Job: the anticlockwise propeller (seen from above) of a small toy drone. It should give 0.32 N at 11,000 rpm for about 2.8 mN m. Children will fly it into things, and parents must be able to change it with their fingers.

Measure from the rotor's axis and from the top of the drive gear's hub.
- The hub is 3.5 mm across. A moulding scar may stand up on it within 2.6 mm diameter.
- A plain steel shaft, 1.2 mm across with a chamfered end, rises 3.8 above it and must drive the propeller.
- A bumper wall comes as close as 41.8 mm to the axis.
- The gear housing's top is at 1.5. It reaches out 8 mm on one side and 13 on the other. Over the gear it is open, with 5 mm free all round the axis.
- Nothing may rise above 15.

We need 200,000 a year.

A blade that strikes a wall should bend and spring back, so it is moulded in PP. Three blades reach 39.5 mm, which leaves 2.3 mm to the bumper.

They are widest near the root, 11 mm, and taper to 6.5. The pitch falls from about 25 degrees at 14 mm radius to 13 at the tip. The section is cambered, 0.78 thick in the middle and 0.5 at the edges. The tips' corners are rounded to R2.6 for the sake of fingers. The blades sit high on the hub, so that their low trailing edges pass over the gear housing.

Finger fitting rules out a screw. The bore has three narrow lands at 1.13 mm, which grip the 1.2 shaft. I estimate 20 N to push on or pull off, to be tested; at 0.6 mm radius that friction holds 12 mN m.

Underneath, a relief 2.6 across and 0.2 deep clears the gear's scar. The hub is recessed on top to save mass.

The model, in FreeCAD:

```python
"""Propeller A. The rotor's axis is the z axis, and the top of the drive gear's hub lies at z = 33.5."""

import math
import FreeCAD as App
import Part
from FreeCAD import Vector

RIB_DRAFT = 0.6
GAP = 0.1  # the moulder's tolerance
PLAY = 2 * GAP  # between pieces that must pass each other
BUSH_L = 2.5
END_PLAY = 0.2
SHAFT_TOP = 37.3
SHAFT_END_D = 1.2  # the shaft's plain end, which the bore's lands grip
UPPER_BUSH_Z = 27.7
GEAR_Z = UPPER_BUSH_Z + BUSH_L + END_PLAY / 2
GEAR_HUB_L = 3.2
PROP_Z, PROP_WAIST, PROP_TOP = GEAR_Z + GEAR_HUB_L, 40, 43
PROP_HUB_D, PROP_FOOT_D, PROP_RECESS_D = 5.8, 5, 3.8
PROP_RELIEF_D = 2.6  # it seats on the rim of the gear's hub, clear of both gates' scars
PROP_BORE = (1.13, 3, 0.42, 0.4)  # three lands 0.24 wide: it is pushed on and pulled off with about 20 N
PROP_R, LEAD_Y, TIP_ROUND = 39.5, 2.4, 2.6
BLADE_ROOT, BLADE_NECK, BLADE_CORNER, BLADE_TIP_Y = (2, -1.4), (6.5, -4), (10.8, -8.8), -4.1
BLADE_ROWS = [(0.5, 42.3, 13, 7.5), (14, 41.7, 10.7, 5.1), (27.5, 41.1, 8.5, 3), (41, 40.5, 6.3, 1.3)]  # radius, height of the leading edge, chord, fall
BLADE_EDGE, BLADE_T, CAMBER = 0.5, 0.78, 0.5


def post(d, root, tip, draft=RIB_DRAFT):
    """A drafted boss or core pin, d across at its tip."""
    length = tip - root
    return Part.makeCone(d / 2 + length * math.tan(math.radians(draft)), d / 2, length, Vector(0, 0, root))


def fluted(z, bore, flutes, flute_r, flute_at):
    r = bore / 2
    step = 2 * math.pi / flutes
    # half the angle that a flute takes out of the bore
    half = math.acos((r ** 2 + flute_at ** 2 - flute_r ** 2) / (2 * r * flute_at))

    def polar(radius, angle):
        return Vector(radius * math.cos(angle), radius * math.sin(angle), z)

    edges = []
    for i in range(flutes):
        a = i * step
        start, end, following = polar(r, a - half), polar(r, a + half), polar(r, a + step - half)
        edges.append(Part.Arc(start, polar(flute_at + flute_r, a), end).toShape())
        edges.append(Part.Arc(end, polar(r, a + step / 2), following).toShape())
    return Part.Face(Part.Wire(edges))


def bezier(points):
    curve = Part.BezierCurve()
    curve.setPoles(points)
    return curve.toShape()


def blade_sheet():
    """The twisted, cambered sheet that a blade is cut from."""
    sections = []
    for x, lead, chord, fall in BLADE_ROWS:
        def skin(side):
            points = []
            for s in (-0.1, 0.5, 1.1):
                thick = (BLADE_EDGE + 4 * s * (1 - s) * (BLADE_T - BLADE_EDGE)) * math.hypot(1, fall / chord)
                points.append(Vector(x, LEAD_Y - s * chord, lead - fall * s * (1 - CAMBER + CAMBER * s) + side * thick / 2))
            a, m, b = points
            return [a, m * 2 - (a + b) * 0.5, b]

        top, low = skin(1), skin(-1)
        sections.append(Part.Wire([
            bezier(top),
            Part.LineSegment(top[2], low[2]).toShape(),
            bezier(low[::-1]),
            Part.LineSegment(low[0], top[0]).toShape(),
        ]))
    return Part.makeLoft(sections, True, False)


def make_propeller_a():
    """Turns anticlockwise, seen from above."""
    height = PROP_TOP - PROP_Z
    root, neck, corner = [Vector(x, y, PROP_Z) for x, y in (BLADE_ROOT, BLADE_NECK, BLADE_CORNER)]
    outline = Part.makePolygon([
        corner,
        Vector(PROP_R, BLADE_TIP_Y, PROP_Z),
        Vector(PROP_R, LEAD_Y, PROP_Z),
        Vector(1, LEAD_Y, PROP_Z),
        root,
    ])
    plan = Part.Face(Part.Wire(outline.Edges + [Part.Arc(root, neck, corner).toShape()]))
    blade = plan.extrude(Vector(0, 0, height))
    tip_edges = [e for e in blade.Edges if e.CenterOfMass.x > PROP_R - 0.01 and abs(e.Length - height) < 0.01]
    blade = blade.makeFillet(TIP_ROUND, tip_edges)
    blade = blade.common(blade_sheet())

    foot = Part.makeCone(PROP_FOOT_D / 2, PROP_HUB_D / 2, PROP_WAIST - PROP_Z, Vector(0, 0, PROP_Z))
    hub = Part.makeCylinder(PROP_HUB_D / 2, PROP_TOP - PROP_WAIST, Vector(0, 0, PROP_WAIST))
    blades = [blade.rotated(Vector(0, 0, 0), Vector(0, 0, 1), angle) for angle in (0, 120, 240)]
    propeller = foot.fuse(hub).multiFuse(blades).removeSplitter()

    # recess on top, and the fluted bore with its lead-in
    recess_z = SHAFT_TOP - PLAY
    propeller = propeller.cut(Part.makeCone(PROP_RECESS_D / 2 - GAP, PROP_RECESS_D / 2, PROP_TOP - recess_z, Vector(0, 0, recess_z)))
    propeller = propeller.cut(fluted(PROP_Z, *PROP_BORE).extrude(Vector(0, 0, SHAFT_TOP - PROP_Z)))
    propeller = propeller.cut(post(PROP_RELIEF_D, PROP_Z - 1, PROP_Z + PLAY))
    propeller = propeller.cut(lead_in(SHAFT_END_D, PROP_Z + PLAY))
    return propeller


def lead_in(d, low):
    """The cone at the lower mouth of a bore."""
    return post(d - 0.1, low - 0.05, low + 0.3, 30)


result = make_propeller_a()
Part.show(result)
```
